We need the cross member at the very front of the sweeper's chassis. It joins the two rails, carries the front edge of the floor and backs up the bumper and front panel.

Datum: vehicle centreline, rail tops (z = 0), and the vertical plane of the skins' inner faces (x = 0).
- Rails: 50 wide, centred 250 each side, starting 6.5 behind x = 0.
- Floor plate: its underside is at z = 80.
- Bumper: lies on x = 0 up to z = 58.5, held by four M6 screws at z = 30, 170 and 500 each side of centre. They can only be reached from the front.
- Front panel: lies on x = 0 from z = 61.5 up.
- The body's corners limit the half width to 575. A horn behind limits the depth to 50.

Load: 1 kN fore and aft at an outer bumper screw. Road spray and salt. 120 a year.

The beam has to fill the 80 mm between rail tops and floor, and offer a flat front face to two skins that meet near its upper edge. An 80 × 40 × 2.5 box tube in S355 does both as bought, so the part is a saw cut and four holes. It is 1,120 mm long, which keeps it 15 mm inside the body's corners.

The worst load bends it about its 40 mm depth. From the rail's outer side at 275 mm to the screw at 500 mm the arm is 225 mm, so 1 kN gives 225 N m. Over 7,600 mm³ that is 30 MPa.

The bumper screws have no access from behind, so each hole is 9 mm, for an M6 blind rivet nut. The holes sit 10 mm below the middle of the face, where the bumper needs them. The tube is welded to the rails and powder coated with the frame. The powder doesn't reach far inside, and with open ends the salt spray would rust the tube from within. So once the frame is coated and the rivet nuts are set, with their threads plugged, the tube is sprayed inside with cavity wax from both ends. Each end is then closed with a push-in plastic cap for 80 × 40 × 2.5 tube. The cap's head may be up to 5 mm thick, which leaves 10 mm to the body's corners.

The part in CadQuery (millimetres):

```python
"""Front beam. z runs along the tube from its right end, x points down and -y to the front. The origin is the middle of the section, 20 behind the skins' inner faces and 40 above the rail tops."""

import cadquery as cq

HALF = 680  # half the body's width
BEVEL = 102
RIDGE = HALF - BEVEL
SEAM = 684
RIVET_HOLE = {5: 7, 6: 9, 8: 11, 10: 13}  # for blind rivet nuts


def tube(size, length, spots, hole):
    """A sawn box tube (wide, high, wall) along its z, with holes (x, z) in its -y wall."""
    wide, high, wall = size
    bore = (
        cq.Workplane("XY")
        .rect(wide - 2 * wall, high - 2 * wall)
        .extrude(length)
        .edges("|Z")
        .fillet(wall)
    )
    drills = (
        cq.Workplane("XZ", origin=(0, -high / 2, 0))
        .pushPoints(spots)
        .circle(hole / 2)
        .extrude(-(wall + 1))
    )
    return (
        cq.Workplane("XY")
        .rect(wide, high)
        .extrude(length)
        .edges("|Z")
        .fillet(2 * wall)
        .cut(bore)
        .cut(drills)
    )


BUMPER_SCREWS = [(y, SEAM - 30) for y in (-500, -170, 170, 500)]
CAGE = (40, 40, 2)
FRONT_BEAM = (80, 40, 2.5)
WAIST_LOW = SEAM - CAGE[0] / 2

# After coating it is sprayed inside with cavity wax, and a push-in cap closes each end; the caps are not drawn
result = tube(FRONT_BEAM, 2 * RIDGE - 36, [(WAIST_LOW - z, RIDGE - 18 + y) for y, z in BUMPER_SCREWS], RIVET_HOLE[6])
```
